Design the fixed raceway for one ball row of a miniature vacuum stage. It also stops the travel at one end and keeps the ball cage from creeping. Measure in mm from the middle of the row: x along the travel, y towards the moving side, z up.

- Bonded to a floor at z −3.5 and a wall pad at y −1.8.
- Four 2 mm balls at 2.5 pitch, moving up to 0.95 each way, with 10 N of preload along y.
- Cage 0.8 thick, centred on y 0, up to z 1.35. Its tab, 2 wide, rises to z 3.3 and moves ±0.75; allow 0.15 of creep.
- Moving rail: face at y 0.5 up to z 1.3, and at y 1.05 above that.
- Moving stop plate: y 0.25 to 1.05, z 1.48 to 2.48. It must be halted with its face at x 3.4, against 5 N.
- Load plate underside at z 3, with a pocket up to z 3.5 for the tab.
- 1 K to 127 °C, 30 T, unlubricated. Yearly need: 300.

One piece does all three jobs, so the stop and the notch are true to the raceway. It is zirconia for hardness without magnetism, milled green, fired, and ground on back, foot and raceway.

The body is 6.8 long and 1.3 thick, and stands on the floor. The raceway reaches out to 10 long, so a ball at 3.75 + 0.95 = 4.7 still has 0.3 beyond it. The groove is a 90° V with a round root, open at both ends for the wheel.

Above the cage, a 0.7 thick lip reaches forward to y 0.9, 0.15 short of the moving rail. Its end at x 3.4 meets the stop plate over 0.65 × 0.7: 5 N makes 11 MPa. A notch in the lip holds the tab: 2 + 2 × 0.75 + 2 × 0.15 = 3.8 long. The lip's top at z 2.4 stays 0.6 under the load plate. Four fine grooves mark the other end.

The model, in build123d:

```python
"""Guide block. The origin is the middle of the row of balls."""

from build123d import *

SIDE = 16
FLOOR = 2.5
HALF = SIDE / 2
TRAVEL = 3
BAR_Z = 6
BALL_D = 2
ROW_Y = 5.2
ROW_GAP = 1
RACE_L, RACE_H, RACE_T, RACE_ROOT_R = 10, 2.6, 1.3, 0.6
RACE_OUT = ROW_Y + ROW_GAP / 2 + RACE_T
BLOCK_L, BLOCK_W, BLOCK_TOP = 6.8, 2.7, 8.4
LINES, LINE_PITCH, LINE_DEPTH = 4, 0.55, 0.06  # fine grooves on the block's end
CAGE_CREEP = 0.15
TAB_W = 2
LIP_RISE = 1.7
NOTCH_L = TAB_W + TRAVEL / 2 + 2 * CAGE_CREEP
FROM_Y = (Align.CENTER, Align.MIN)
BEHIND = (Align.CENTER, Align.MIN, Align.CENTER)


def row(count, pitch, middle=0):
    """Evenly spaced places about a middle."""
    return [middle + (i - (count - 1) / 2) * pitch for i in range(count)]


def race_groove(stock):
    """90 degree Vs with round roots, either side of a row of balls on the x axis; stock is left for grinding."""
    with BuildPart() as groove:
        with BuildSketch(Plane.YZ):
            RectangleRounded(BALL_D - 2 * stock, BALL_D - 2 * stock, RACE_ROOT_R - 3 * stock, rotation=45)
        extrude(amount=HALF, both=True)
    return groove.part


stock = 0

back, top = ROW_Y - RACE_OUT, BLOCK_TOP - BAR_Z
with BuildPart() as block:
    with BuildSketch(Plane.XY.offset(LIP_RISE)):
        with Locations((0, back - stock)):
            Rectangle(BLOCK_L, BLOCK_W + stock, align=FROM_Y)
        with Locations(*[(-BLOCK_L / 2, y) for y in row(LINES, LINE_PITCH, back + BLOCK_W / 2)]):
            RegularPolygon(LINE_DEPTH, 4, mode=Mode.SUBTRACT)
        with Locations((0, -ROW_GAP / 2)):
            Rectangle(NOTCH_L, BLOCK_W, align=FROM_Y, mode=Mode.SUBTRACT)
    extrude(amount=top - LIP_RISE)

    # Body with the raceway
    with Locations((0, back - stock, LIP_RISE)):
        Box(BLOCK_L, RACE_T + stock, BAR_Z + LIP_RISE - FLOOR + stock, align=(Align.CENTER, Align.MIN, Align.MAX))
    with Locations((0, back - stock)):
        Box(RACE_L, RACE_T + stock, RACE_H, align=BEHIND)
    add(race_groove(stock), mode=Mode.SUBTRACT)

result = block.part
```
